A piston in a mini slide finds home by running gently against the rear end of its bore. Design what it runs against. The same part has to shut the bore off from the rear, keyways included, so that dust stays out of the screw's chamber.

From the screw axis: the bore is 23 mm across, with two opposite keyways 8 mm wide that reach 14.3 mm out and have 0.5 mm corners. A steel ring in the middle offers a neck 12.8 mm across and 1.1 mm long, behind a 14 mm head. Flat steel backs the space round the neck. The piston's rim touches between 16.7 and 18.3 mm diameter.

It arrives at 10 mm/s and may then press with 95 N. Ambient is 0 to 50 °C, with grease about. Quantity: 3,000 a year.

Cushion and seal can be one flat piece of rubber, die-cut from hard NBR sheet, which stands grease.

It is 1 mm thick, so it fits the 1.1 mm neck. Its 12.8 mm hole stretches by 9% to snap over the 14 mm head, and needs no glue.

The outline follows the bore and has two tabs that fill the keyways. It is 0.1 mm oversize all round, so the rubber presses on the walls.

The piston's rim covers π/4 × (18.3² − 16.7²) = 44 mm², so 95 N gives 2.2 MPa. The flat steel behind keeps the sheet from bending there.

The part in CadQuery (millimetres):

```python
"""Rear stop."""

import math
import cadquery as cq

BORE_D = 23
KEYWAY_W, KEYWAY_Y, KEYWAY_R = 8, 14.3, 0.5                         # the keyways' width, reach from the axis and corner radius
RING_NECK_D = 12.8
STOP_T = 1
STOP_GRIP = 0.1                             # a side: the rear stop fills bore and keyways, and shuts the screw's chamber


def on_circle(edge, d):
    """Whether an edge along X lies on a circle about the axis."""
    c = edge.Center()
    return abs(math.hypot(c.y, c.z) - d / 2) < 0.01


# The housing's bore and keyways, a little oversize.
keyways = (
    cq.Workplane("YZ")
    .rect(2 * (KEYWAY_Y + STOP_GRIP), KEYWAY_W + 2 * STOP_GRIP)
    .extrude(STOP_T)
    .edges("|X")
    .fillet(KEYWAY_R + STOP_GRIP)
)

stop = (
    cq.Workplane("YZ")
    .circle(BORE_D / 2 + STOP_GRIP)
    .extrude(STOP_T)
    .union(keyways)
    .edges("|X")
    .filter(lambda e: on_circle(e, BORE_D + 2 * STOP_GRIP))
    .fillet(KEYWAY_R)
    .faces(">X")
    .workplane(origin=(0, 0, 0))
    .hole(RING_NECK_D)
)

result = stop
```
